A car audio unit needs a hood that closes its base and also fixes the whole unit to a board under a seat.

Datum: x from the middle, y back from the hood's front face, z up from the mounting board.
- Base: sides at x ±121.2, open from y 25 to 60, back at y 143.7, connector wall's face at y 1, its top lip at z 39 over x ±108.
- M3 screws into the base: both sides at y 16.5 and 128.5, z 11.5; front at x -9.5, z 33; back at x -9.5, z 11.5.
- Connectors need the front clear below z 34, except between x -30 and 10, where it is free above z 22.
- Fuse: 19.1 x 5.1, centred y 41, z 10.8, end at x 122.5; must pull out sideways. Its holder ends at x 117.7.
- Indicator: 3 mm light at x 101, y 15.
- Fixing: four 5 mm tapping screws with 9.5 mm heads, driven from above.
- 100 N hand on top.
- At most 300 wide, 45 high. 20,000 a year.

One folded piece gives top, sides, back, front lip and mounting flanges. It is 1 mm DC01 from a progressive die, then painted, with the earth faces masked. Under 100 N the 245 x 145 top sags about 1.7 mm, taken as supported at its edges.

The flanges reach 11.5 mm out, 268 mm overall. Their 5.5 mm holes lie 6 mm from the side, so a 9.5 mm head clears the bend. They are 8 mm along from the side screws, so that head also passes those.

The fuse ends flush with the side, so a pocket 3 mm deep exposes something to grip. Its floor stays 0.8 mm clear of the fuse's holder. The slot is 20.6 x 6.2, at least 0.5 mm clear of the fuse all round. Below the pocket a 30 mm slot relieves the flange's bend.

The front lip stays above z 36, clear of the connectors. Only a small ear drops between them to reach the front screw. A 3.4 mm hole shows the indicator.

CAD program (FreeCAD, mm):

```python
"""Upper case."""

import FreeCAD as App
import Part
from FreeCAD import Vector

WIDTH, DEPTH, HEIGHT = 245, 145, 40
T, R = 1, 1  # sheet and inside bend radius
SIDE = WIDTH / 2
M3_CLEAR = 3.6
POCKET_DEPTH = 3
SIDE_SCREW_Y, SIDE_SCREW_Z = (16.5, DEPTH - 16.5), 11.5
EAR_X, EAR_Z, EAR_R = -9.5, 33, 3.7
FLANGE, FLANGE_R = 11.5, 4
MOUNT_D, MOUNT_X, MOUNT_Y = 5.5, SIDE + 6, (24.5, DEPTH - 24.5)  # for 5 mm tapping screws
LIP_X, LIP_Z, LIP_R, CORNER = 120.3, 36, 1.5, 2.5
BACK_Z = 0.5  # lower edge of the back wall
FUSE_Y, FUSE_Z = 41, 10.8
POCKET_L, POCKET_W, POCKET_R, POCKET_Z = 24, 14.5, 1.5, 13.4
FUSE_SLOT = (20.6, 6.2)  # clears a fuse of full size
RELIEF_L, RELIEF_Z, RELIEF_X = 30, 2, SIDE + 2  # slot through the flange's bend; the pocket is closed above it
LED_X, LED_Y, LED_HOLE = 101, 15, 3.4

X, Y, Z = Vector(1, 0, 0), Vector(0, 1, 0), Vector(0, 0, 1)


def edges_along(shape, axis):
    """The straight edges of a shape that run along an axis."""
    found = []
    for e in shape.Edges:
        span = e.Vertexes[-1].Point - e.Vertexes[0].Point
        if abs(abs(span.dot(axis)) - e.Length) < 1e-6:
            found.append(e)
    return found


def rounded(x, z, height, l, w, r):
    """A rectangle with rounded corners, centred on the fuse and extruded from x along X."""
    block = Part.makeBox(height, l, w, Vector(x, FUSE_Y - l / 2, z - w / 2))
    return block.makeFillet(r, edges_along(block, X))


def dent(x, l, w, r, depth):
    """The room that a pressed recess takes behind a plane; l, w and r are those of its flat.

    It has a straight collar, one sheet thick, in front of the plane.
    """
    block = rounded(x - depth, POCKET_Z, depth + T, l + 2 * depth, w + 2 * depth, r + depth)
    rim = [e for e in block.Edges if abs(e.CenterOfMass.x - (x - depth)) < 0.1]
    return block.makeChamfer(depth, rim)


# Top, sides and mounting flanges
half = [
    (SIDE - T, HEIGHT - T),
    (SIDE - T, 0),
    (SIDE + FLANGE, 0),
    (SIDE + FLANGE, T),
    (SIDE, T),
    (SIDE, HEIGHT),
]
outline = half + [(-x, z) for x, z in half[::-1]]
profile = Part.makePolygon([Vector(x, 0, z) for x, z in outline + outline[:1]])
hood = Part.Face(profile).extrude(Vector(0, DEPTH, 0))
# Inside of the bends, then their outside
hood = hood.makeFillet(R, [
    e for e in edges_along(hood, Y)
    if abs(e.CenterOfMass.x) < SIDE + T / 2 and T / 2 < e.CenterOfMass.z < HEIGHT - T / 2
])
hood = hood.makeFillet(R + T, [
    e for e in edges_along(hood, Y)
    if abs(e.CenterOfMass.x) < SIDE + T / 2 and not T / 2 < e.CenterOfMass.z < HEIGHT - T / 2
])
hood = hood.makeFillet(FLANGE_R, [
    e for e in edges_along(hood, Z) if abs(e.CenterOfMass.x) > SIDE + FLANGE - 0.1
])
hood = hood.cut([
    Part.makeBox(WIDTH, 2 * CORNER, 2 * (R + T), Vector(-SIDE, y - CORNER, HEIGHT - R - T))
    for y in (0, DEPTH)
])

# Front lip with its screw ear; back wall
outline = [
    (0, LIP_Z + LIP_R),
    (0, HEIGHT),
    (DEPTH, HEIGHT),
    (DEPTH, BACK_Z),
    (DEPTH - T, BACK_Z),
    (DEPTH - T, HEIGHT - T),
    (T, HEIGHT - T),
    (T, LIP_Z + LIP_R),
]
profile = Part.makePolygon([Vector(-LIP_X, y, z) for y, z in outline + outline[:1]])
walls = Part.Face(profile).extrude(Vector(2 * LIP_X, 0, 0))
walls = walls.makeFillet(R, [
    e for e in edges_along(walls, X) if abs(e.CenterOfMass.z - (HEIGHT - T)) < 0.1
])
walls = walls.makeFillet(R + T, [
    e for e in edges_along(walls, X) if abs(e.CenterOfMass.z - HEIGHT) < 0.1
])
ear_start = Vector(EAR_X - EAR_R, 0, EAR_Z)
ear_end = Vector(EAR_X + EAR_R, 0, EAR_Z)
border = Part.makePolygon([
    ear_end,
    Vector(EAR_X + EAR_R, 0, LIP_Z),
    Vector(LIP_X, 0, LIP_Z),
    Vector(LIP_X, 0, HEIGHT - R - T),
    Vector(-LIP_X, 0, HEIGHT - R - T),
    Vector(-LIP_X, 0, LIP_Z),
    Vector(EAR_X - EAR_R, 0, LIP_Z),
    ear_start,
])
ear = Part.Arc(ear_start, Vector(EAR_X, 0, EAR_Z - EAR_R), ear_end).toShape()
lip = Part.Face(Part.Wire(border.Edges + [ear])).extrude(Vector(0, T, 0))
lip = lip.makeFillet(LIP_R, [
    e for e in edges_along(lip, Y) if abs(e.CenterOfMass.z - LIP_Z) < 0.1
])
hood = hood.fuse(walls).fuse(lip).removeSplitter()

# Fuse pocket in the right side
hood = hood.fuse(dent(SIDE - T, POCKET_L, POCKET_W, POCKET_R, POCKET_DEPTH)).removeSplitter()
hood = hood.cut(dent(SIDE, POCKET_L, POCKET_W, POCKET_R, POCKET_DEPTH))
for z, size in ((FUSE_Z, FUSE_SLOT), (0, (RELIEF_L, 2 * RELIEF_Z))):
    hood = hood.cut(rounded(RELIEF_X - 10, z, 10, *size, 0.5))

# Holes: mounting, indicator, case screws
holes = [
    Part.makeCylinder(MOUNT_D / 2, T, Vector(s * MOUNT_X, y, 0))
    for s in (-1, 1) for y in MOUNT_Y
]
holes.append(Part.makeCylinder(LED_HOLE / 2, T, Vector(LED_X, LED_Y, HEIGHT - T)))
for y in SIDE_SCREW_Y:
    holes.append(Part.makeCylinder(M3_CLEAR / 2, WIDTH, Vector(-SIDE, y, SIDE_SCREW_Z), X))
for y, z in ((T, EAR_Z), (DEPTH, SIDE_SCREW_Z)):
    holes.append(Part.makeCylinder(M3_CLEAR / 2, T, Vector(EAR_X, y - T, z), Y))
hood = hood.cut(holes)

result = hood.removeSplitter()
Part.show(result)
```
